- Job: joins the front of a dump cart's tub frame to a latch post on the drawbar when the tub is level.
- Datum: centre of the post's top, with the catch resting on it.
- Post: 42 mm wide on top. A tongue 24 mm wide and 4 mm thick rises from the datum, straight for 2 mm, then tapering to a blunt point 20 mm up.
- Frame: a 25 mm square tube runs crosswise above. Its underside is 22 mm over the datum, its front face 9.6 mm ahead, and it is tilted 3° down to the rear.
- A 6 mm thick sprung hook comes from ahead on the centreline. It needs a front edge 31 mm ahead of the datum and 9 mm of floor to hold.
- Must find the tongue from 12 mm off to either side.
- Loads: 1,800 N down in a bump; 950 N sideways from the tongue.
- Outdoors all year; 20,000 a year.

The post pushes up and sideways, and the tube is 22 mm higher, so the catch is a U: a floor with two ears up to the tube. It is 3 mm S235, 52 mm wide. The ears' inner faces are then 2 mm outside the post's edges, and the 1,800 N passes almost straight into them.

The hole is a 28 × 18 mm oval. Its 14 mm half width, less the tongue's 2 mm tip, gives the 12 mm of capture. Once home, the tongue has nearly 2 mm of play a side.

The floor is 58 mm long and leaves 22 mm between its front edge and the hole, enough for the hook's 9 mm. The ears are notched at 3° to fit the tube's front and underside, where they are welded. Ahead of the tube they run on up to 66 mm.

At 20,000 a year a progressive die pierces, notches and folds it. Powder coat follows welding.

The part in OpenSCAD (millimetres):

```openscad
// Catch.

$fn = 96;

FLOOR_Z = 201;
TUBE = 25;
FRAME_FRONT = -492;
SADDLE_T = 4;
CATCH_W = 52;
CATCH_T = 3;
CATCH_L = 58;
CATCH_HOLE_W = 28;  // drawn out sideways, so that it finds the post from 12 mm off
CATCH_HOLE_L = 18;
BEAM = 40;
RIB_H = TUBE + SADDLE_T;
BEAM_Z = FLOOR_Z - RIB_H - BEAM / 2;
TILT_Y = -57;
TILT_BACK = 41;  // the tilt bolt, from the swivel bolt
TILT_UP = 28;
POST_Y = -395;
POST_H = 53;
CATCH_FRONT = -426;
FALL = 3;  // latched, the drawbar falls so many degrees: the tub rides level on a hitch 300 above the ground
TILT = [TILT_Y, BEAM_Z];
ON_CLEVIS = [-TILT_BACK, -TILT_UP];
eps = 0.01;

// A point of the tub frame, as the catch has it.
function on_catch(y, z) =
    [[cos(FALL), sin(FALL)], [-sin(FALL), cos(FALL)]] * ([y, z] - TILT)
    - ON_CLEVIS - [POST_Y, POST_H];

CATCH_Y = CATCH_FRONT - POST_Y;
CATCH_SIDE = [
    [CATCH_Y, 0, 0],
    [CATCH_Y, 66, 7],
    [each on_catch(FRAME_FRONT - TUBE / 2, FLOOR_Z - 7), 5],
    [each on_catch(FRAME_FRONT - TUBE / 2, FLOOR_Z - TUBE), 2],
    [each on_catch(-466, FLOOR_Z - TUBE), 3],
    [CATCH_Y + CATCH_L, 8, 0],
    [CATCH_Y + CATCH_L, 0, 0]
];

function xy(c) = [c[0], c[1]];

// The points of the arc of radius r that rounds corner p, on the way from a to b.
function arc(a, p, b, r) =
    let (
        u = (p - a) / norm(p - a),
        v = (b - p) / norm(b - p),
        heading = atan2(u[1], u[0]),
        turn = atan2(u[0] * v[1] - u[1] * v[0], u * v),
        side = sign(turn),
        start = p - u * r * tan(abs(turn) / 2),
        centre = start + side * r * [-u[1], u[0]],
        n = max(2, ceil($fn * abs(turn) / 360))
    )
    [for (i = [0 : n])
        let (h = heading + turn * i / n)
        centre + side * r * [sin(h), -cos(h)]];

// A polygon of corners [x, y, radius].
module rounded(corners) {
    n = len(corners);
    polygon([
        for (i = [0 : n - 1])
            let (c = corners[i])
            each c[2] > 0
                ? arc(xy(corners[(i + n - 1) % n]), xy(c), xy(corners[(i + 1) % n]), c[2])
                : [xy(c)]
    ]);
}

// A U of sheet along y, its web on z = 0, bent at an inside radius of so many thicknesses.
module folded(side, width, t, bend = 1) {
    far = 100;

    module filled(inset) {
        x = width / 2 - inset;
        r = (bend + 1) * t - inset;
        top = far + inset;
        rounded([[-x, top, 0], [-x, inset, r], [x, inset, r], [x, top, 0]]);
    }

    intersection() {
        rotate([90, 0, 0])
            linear_extrude(height = 2 * far, center = true)
                difference() {
                    filled(0);
                    filled(t);
                }
        rotate([90, 0, 90])
            linear_extrude(height = 2 * width, center = true)
                rounded(side);
    }
}

module hole() {
    translate([0, 0, -eps])
        linear_extrude(height = CATCH_T + 2 * eps)
            hull()
                for (s = [-1, 1])
                    translate([s * (CATCH_HOLE_W - CATCH_HOLE_L) / 2, 0])
                        circle(d = CATCH_HOLE_L);
}

module catch() {
    difference() {
        folded(CATCH_SIDE, CATCH_W, CATCH_T);
        hole();
    }
}

catch();
```
